- Keeps rotating parts on their axles all over a pool cleaner. One piece for all 16 places, so 1,600,000 a year.
- Gears: 10.3 mm bore, on studs that end 0.3 mm beyond them. Moulding marks on the gears' faces begin 9.1 mm from the axis. A tyre passes 2.7 mm beyond some of the studs.
- Belt pulleys: 14.5 mm across. Here the disc is also the belt's outer flange. A turning drum stands 9.0 mm from the pulley's axis. The pulley's end has a 45° cone, 5.4 mm at its base and 0.6 mm high.
- Held by tapping screws of 3.5 mm, or 2.9 mm on the pulleys.
- Rubs lightly in pool water, without grease.

The belt pulley sets the diameter. The disc must stand proud of 14.5 mm to guide the belt, yet stay inside the drum at 9.0 mm radius. At 16 mm it overlaps the pulley by about 0.75 mm and clears the drum by 1 mm before any bearing play. The same size covers a gear's bore by 2.8 mm all round and keeps off the moulding marks.

On the pulley a 2.9 mm screw is loose in a hole made for 3.5 mm, so the screw can't centre the disc. A 45° countersink, 0.7 mm deep, sits on the pulley's cone and does it instead. At the other places the countersink does no harm.

The hole is 4.2 mm and the thickness 1.8 mm, which leaves 0.9 mm to the passing tyre.

A plain steel washer would be cheap, but would lack the countersink. Moulded acetal runs wet against the turning parts, and one mould serves all 16 places.

CAD program (FreeCAD, mm):

```python
"""Retaining disc."""

import FreeCAD as App
import Part
from FreeCAD import Vector

CLOSE_PLAY = 0.2
DISC_D, DISC_T = 16, 1.8
DISC_HOLE_R, DISC_CONE = 2.1, 0.6  # a cone on the roller pulley centres the disc that is its outer flange


def turned(profile):
    """A profile of (radius, z) revolved about z."""
    points = [Vector(r, 0, z) for r, z in profile]
    face = Part.Face(Part.makePolygon(points + points[:1]))
    return face.revolve(Vector(0, 0, 0), Vector(0, 0, 1), 360)


sink = DISC_CONE + CLOSE_PLAY / 2
retainer = turned([(DISC_HOLE_R, sink), (DISC_HOLE_R + sink, 0), (DISC_D / 2, 0), (DISC_D / 2 - 0.1, DISC_T), (DISC_HOLE_R, DISC_T)])

# round the outer top rim
rim = [
    e for e in retainer.Edges
    if isinstance(e.Curve, Part.Circle)
    and abs(e.Curve.Center.z - DISC_T) < 1e-4
    and abs(e.Curve.Radius - (DISC_D / 2 - 0.1)) < 1e-4
]
retainer = retainer.makeFillet(0.6, rim)

result = retainer
Part.show(result)
```
